Distances here run rearward from the joint with the motor's frame; angles start at the horizontal, on the right as seen from the rear, and run anticlockwise. The bracket closes the frame, holds the rotor's sliding bearing and carries an encoder under a cover.

- Frame: bored 123 for 6 mm, four M5 threads on a 135 mm circle, first at -31.5°.
- Mounting bolts: four M8 with 16 mm washers on a 145 mm circle, first at 45°, go in from the rear along channels in the corners of the 129 mm square frame. The bracket must leave these free.
- Bearing: 47 x 14, from -9 to 5. Its outer ring must slide, pushed forward by a wave washer that needs 2 mm and gives 70 N. Radial load 587 N.
- Shaft: 16 mm neck passes through.
- Winding joints: rearward to 4, between radii 45 and 55.
- Encoder carrier: stands on the rear face at 12, with a 56.9 mm foot reaching 1.8 deep and two M3 screws on a 78 mm circle at 30° and 210°.
- Cover: bored 110 for 5.5 mm, on the same face, four M3 screws on a 119 mm circle, first at 32.5°.

Both joints must be watertight. Yearly need: 6,000.

Bearing and encoder must share one axis, so both seats are turned in a single A380 die casting.

The hub reaches 9 mm forward into the frame, which saves length. Its bore is 47.01 mm, so the bearing's ring can slide, and it ends at 7 to leave the washer its 2 mm. Behind it a 3 mm floor separates washer and encoder foot. The shaft passes through a 22 mm hole.

The main wall is 4.5 mm thick. Ribs and the encoder's screw bosses stand 2.5 mm forward of it, to 5, and so stay 1 mm clear of the winding joints. Those bosses give the encoder screws 7 mm of thread.

A spigot on each side, 5 mm long, has a groove that squeezes a 1.5 mm O-ring by a fifth. The M5 heads sit in pockets with their seats at 4, below the cover's face.

CAD program (CadQuery, mm):

```python
"""Rear bracket."""

from math import hypot, radians, tan
import cadquery as cq

STOCK = 0.5  # left on die castings where they are machined
LEAD = 0.5  # lead-in chamfer
DRAFT, CORE_DRAFT, CAST_R = 1.5, 3, 1
SPIGOT_LENGTH, SPIGOT_PLAY = 5, 0.04
GLAND_DEPTH = 1.2
GLAND_WIDTH = 2
FLANGE_DIAGONAL = 165
FLANGE_T = 12
MOUNT_PCD = 145
TIE_PCD = 135
TIE_ANGLE = 31.5
TIE_HOLE = 5.5
RIB_T = 4
RIBS = 6
BOLT_SEAT_D = 16
REAR_D = 47
REAR_T = 14
REAR_AT = 93
HOUSING_PLAY = 0.01
REAR_HUB_D = 56
WAVE_ROOM = 2
FRAME_FLATS, FRAME_LOBES, FRAME_LENGTH = 129, 83, 90
FRAME_FLOOR_D = MOUNT_PCD - BOLT_SEAT_D - 0.5  # the channels pass an M8's washer, ISO 7089
LOBE_R, CHANNEL_R = 5, 8
FRAME_END_AT = FLANGE_T + FRAME_LENGTH
FRAME_SEAT = 123
REAR_PLATE_T, REAR_PLATE_R, REAR_WALL_T, REAR_ROUND_D = 9, 1.5, 12, 127.5
REAR_DISH, REAR_RIB_H, REAR_HOLE = 7.5, 2.5, 22
REAR_SINK_D, REAR_SINK_FLOOR = 9.5, 4
COVER_SEAT = 110
LUG_ANGLE = 32.5
COVER_PCD = 119
COVER_THREAD = 3
COVER_TAPPED, COVER_DRILLED = 8, 9.5
CARRIER_SEAT = 57
CARRIER_SEAT_DEPTH = 2
EAR_PCD = 78
EAR_ANGLE = 30
EAR_THREAD = 3


def section(profile, radius=0):
    """A half section revolved about z; with a radius, its inside corners are rounded."""
    points = [cq.Vector(r, 0, z) for r, z in profile]
    half = cq.Wire.makePolygon(points, close=True)
    if radius:
        triples = [(points[k - 2], points[k - 1], points[k]) for k in range(len(points))]
        winding = sum(a.cross(b).y for a, b, _ in triples)
        inside = [b for a, b, c in triples if (b - a).cross(c - b).y * winding < 0]
        corners = [v for v in half.Vertices() if any((v.Center() - b).Length < 1e-5 for b in inside)]
        half = half.fillet2D(radius, corners)
    return cq.Workplane("XZ").add(half).toPending().revolve(360, (0, 0, 0), (0, 1, 0))


def ring_section(bore, outside, start, end):
    return section([(bore / 2, start), (outside / 2, start), (outside / 2, end), (bore / 2, end)])


def slope(length, angle):
    return length * tan(radians(angle))


def spigot(seat, root, way):
    """Profile of a spigot for a bore, from its root to its chamfered tip."""
    r, tip = (seat - SPIGOT_PLAY) / 2, root + way * SPIGOT_LENGTH
    return [(r, root), (r, tip - way * LEAD), (r - LEAD, tip)]


def gland(seat, middle):
    """The O-ring groove in a spigot."""
    return ring_section(seat - 2 * GLAND_DEPTH, seat, middle - GLAND_WIDTH / 2, middle + GLAND_WIDTH / 2)


PITCH = {3: 0.5, 4: 0.7, 5: 0.8, 6: 1}  # ISO coarse threads


def tapped_hole(thread, tapped, drilled):
    """The room of a blind tapped hole that runs down from z = 0."""
    core = (thread - PITCH[thread]) / 2
    return section([
        (0, 0), (thread / 2, 0), (thread / 2, -tapped), (core, -tapped),
        (core, -drilled), (0, -drilled - slope(core, 20))]).val()


def core_pin(hole, start, end):
    """The tapered room that a die leaves for a drilled hole."""
    r = (hole - STOCK) / 2
    return section([(0, start), (r, start), (r - slope(abs(end - start), CORE_DRAFT), end), (0, end)]).val()


def frame_outline():
    """A square whose corners are channels for the mounting bolts."""
    lobes = cq.Workplane("XY").rect(FRAME_FLATS, FRAME_LOBES).extrude(-1).edges("|Z").fillet(LOBE_R)
    return (
        cq.Workplane("XY")
        .circle(FRAME_FLOOR_D / 2)
        .extrude(-1)
        .union(lobes)
        .union(lobes.rotate((0, 0, 0), (0, 0, 1), 90))
        .edges("|Z")
        .filter(lambda e: abs(hypot(e.Center().x, e.Center().y) - FRAME_FLOOR_D / 2) < 0.01)
        .fillet(CHANNEL_R)
        .faces(">Z")
        .wires()
    )


REAR_HUB_END = REAR_AT - FRAME_END_AT
REAR_HUB_FLOOR = REAR_HUB_END + REAR_T + WAVE_ROOM
REAR_HOUSING = [((REAR_D + HOUSING_PLAY) / 2 + out, z) for out, z in ((LEAD, REAR_HUB_END), (0, REAR_HUB_END + LEAD), (0, REAR_HUB_FLOOR))]
REAR_RECESS = [(CARRIER_SEAT / 2 + out, REAR_WALL_T - depth) for out, depth in ((LEAD, 0), (0, LEAD), (0, CARRIER_SEAT_DEPTH))]
COVER_SPIGOT_BORE = COVER_SEAT - 7


def rear_bracket_casting():
    face, hub_end, floor = REAR_WALL_T + STOCK, REAR_HUB_END - STOCK, REAR_HUB_FLOOR - STOCK
    seat, lip, lip_bore = FRAME_SEAT / 2 + STOCK, COVER_SEAT / 2 + STOCK, COVER_SPIGOT_BORE / 2 - STOCK
    housing, recess, hole, hub = REAR_D / 2 - STOCK, CARRIER_SEAT / 2 - STOCK, REAR_HOLE / 2 - STOCK, REAR_HUB_D / 2
    casting = (
        frame_outline()
        .translate((0, 0, -STOCK))
        .toPending()
        .extrude(REAR_PLATE_T + STOCK, combine=False, taper=DRAFT)
        .faces(">Z")
        .edges()
        .fillet(REAR_PLATE_R)
    )
    rim = (
        cq.Workplane("XY", origin=(0, 0, REAR_PLATE_T - REAR_PLATE_R))
        .circle(REAR_ROUND_D / 2)
        .extrude(face - REAR_PLATE_T + REAR_PLATE_R, taper=CORE_DRAFT)
    )
    casting = casting.union(rim).cut(ring_section(0, 2 * seat - 4, -STOCK, face))
    # Both spigots, the encoder seat and the bearing hub
    casting = casting.union(section([
        (seat, -STOCK), (seat, face), (lip + 0.1, face), (lip - 0.1, face + SPIGOT_LENGTH), (lip_bore + 0.2, face + SPIGOT_LENGTH), (lip_bore - 0.2, face),
        (recess + 0.1, face), (recess - 0.2, face - CARRIER_SEAT_DEPTH), (hole + 0.2, face - CARRIER_SEAT_DEPTH), (hole - 0.2, floor),
        (housing - 0.35, floor), (housing + 0.3, hub_end), (hub, hub_end), (hub + 0.6, REAR_DISH), (seat - 4.3, REAR_DISH),
        (seat - 3.6, -SPIGOT_LENGTH - STOCK), (seat - 0.2, -SPIGOT_LENGTH - STOCK)], radius=CAST_R))
    # Ribs, and bosses for the screws of encoder and cover
    dish = cq.Workplane("XY", origin=(0, 0, REAR_DISH))
    ribs = (
        dish.polarArray((hub + seat) / 2 - 1.5, 0, 360, RIBS)
        .rect(seat - hub, RIB_T)
        .extrude(-REAR_RIB_H, combine=False, taper=2 * CORE_DRAFT)
    )
    ears = (
        dish.polarArray(EAR_PCD / 2, EAR_ANGLE, 360, 2)
        .circle(EAR_THREAD + 0.5)
        .extrude(-REAR_RIB_H, combine=False, taper=2 * CORE_DRAFT)
    )
    lugs = (
        dish.polarArray(COVER_PCD / 2, LUG_ANGLE, 360, 4)
        .circle(COVER_THREAD + 0.5)
        .extrude(-REAR_DISH, combine=False, taper=DRAFT)
    )
    pin = core_pin(REAR_SINK_D, face, REAR_SINK_FLOOR + STOCK)
    return (
        casting.union(ribs)
        .union(ears)
        .union(lugs)
        .copyWorkplane(cq.Workplane("XY"))
        .polarArray(TIE_PCD / 2, -TIE_ANGLE, 360, 4)
        .cutEach(lambda loc: pin.moved(loc), True)
    )


edge, tip, between = FLANGE_DIAGONAL / 2, REAR_WALL_T + SPIGOT_LENGTH, EAR_PCD / 2
machined = section([
    (edge, 0), *spigot(FRAME_SEAT, 0, -1), (between, -SPIGOT_LENGTH), (between, REAR_HUB_END), *REAR_HOUSING,
    (REAR_HOLE / 2, REAR_HUB_FLOOR), (REAR_HOLE / 2, REAR_WALL_T - CARRIER_SEAT_DEPTH), *REAR_RECESS[::-1],
    (COVER_SPIGOT_BORE / 2, REAR_WALL_T), (COVER_SPIGOT_BORE / 2, tip), *spigot(COVER_SEAT, REAR_WALL_T, 1)[::-1], (edge, REAR_WALL_T)])
cover_hole = tapped_hole(COVER_THREAD, COVER_TAPPED, COVER_DRILLED)

bracket = (
    rear_bracket_casting()
    .intersect(machined)
    .cut(gland(FRAME_SEAT, -SPIGOT_LENGTH / 2))
    .cut(gland(COVER_SEAT, REAR_WALL_T + SPIGOT_LENGTH / 2))
    .copyWorkplane(cq.Workplane("XY", origin=(0, 0, REAR_WALL_T)))
    .polarArray(TIE_PCD / 2, -TIE_ANGLE, 360, 4)
    .cboreHole(TIE_HOLE, REAR_SINK_D, REAR_WALL_T - REAR_SINK_FLOOR)
    .polarArray(COVER_PCD / 2, LUG_ANGLE, 360, 4)
    .cutEach(lambda loc: cover_hole.moved(loc), True)
    .polarArray(EAR_PCD / 2, EAR_ANGLE, 360, 2)
    .hole(EAR_THREAD)
)

result = bracket
```
